- Joins a glass code disc to an encoder's spindle.
- Spindle: 7.97 mm in diameter, with 5.5 mm of length free behind its last bearing. That bearing's rear face is the datum.
- Only the bearing's inner ring turns, and it is about 10.7 mm across. Round it is a fixed lip with a 14 mm hole, up to 1.5 mm from the datum. A fixed deck lies beyond it at the same height.
- Disc: 42 mm outside, 12 mm bore, 1.1 mm thick, front face at 3.8 mm. It is moved sideways under a microscope until its tracks run true, then glued.
- 3,000 rpm; about 14 N mm at the hardest acceleration.
- 6,000 a year.

The disc is centred by eye, so the hub must hold it flat but leave it free to move. The pilot is 11.7 mm for the 12 mm bore, which gives 0.15 mm of travel each way.

The disc lies on a flange 20 mm in diameter. The ring of glue between 12 and 20 mm covers about 200 mm², and 14 N mm loads it with only about 0.01 MPa. The flange is 1.5 mm thick and starts 2.3 mm from the bearing, so it clears the fixed deck by 0.8 mm. A 10 mm nose bridges that distance. It touches only the inner ring and passes through the 14 mm hole with 2 mm all round.

The hub is turned from 6061-T6, which is light and quick to cut. The bore is 8 mm and leaves a thin film for the glue. That play of 0.03 mm would let the disc's edge lean by over 0.1 mm, so the bore alone can't set the disc square to the spindle. The nose's end face does that: it is cut in one chucking with bore, pilot and disc seat, and is held against the inner ring while the glue sets.

The model, in FreeCAD:

```python
"""Disc hub."""

import FreeCAD as App
import Part
from FreeCAD import Vector

SPINDLE_SHOULDER_D = 10
HUB_D, HUB_BORE, HUB_NOSE, HUB_SEAT, HUB_L = 20, 8, 2.3, 3.8, 5.5
DISC_BORE = 12
DISC_PLAY = 0.3  # room to centre its tracks on the running spindle


def outline(corners):
    """A face through corners (a, b)."""
    points = [Vector(a, 0, b) for a, b in corners]
    return Part.Face(Part.makePolygon(points + points[:1]))


HUB_PILOT_R = (DISC_BORE - DISC_PLAY) / 2
HUB_CONTOUR = [(SPINDLE_SHOULDER_D / 2, 0), (SPINDLE_SHOULDER_D / 2, HUB_NOSE), (HUB_D / 2, HUB_NOSE), (HUB_D / 2, HUB_SEAT), (HUB_PILOT_R, HUB_SEAT), (HUB_PILOT_R, HUB_L - 0.3), (HUB_PILOT_R - 0.3, HUB_L)]

profile = outline([(HUB_BORE / 2, 0.3), (HUB_BORE / 2 + 0.3, 0), *HUB_CONTOUR, (HUB_BORE / 2, HUB_L)])
hub = profile.revolve(Vector(0, 0, 0), Vector(0, 0, 1), 360)

result = hub
Part.show(result)
```
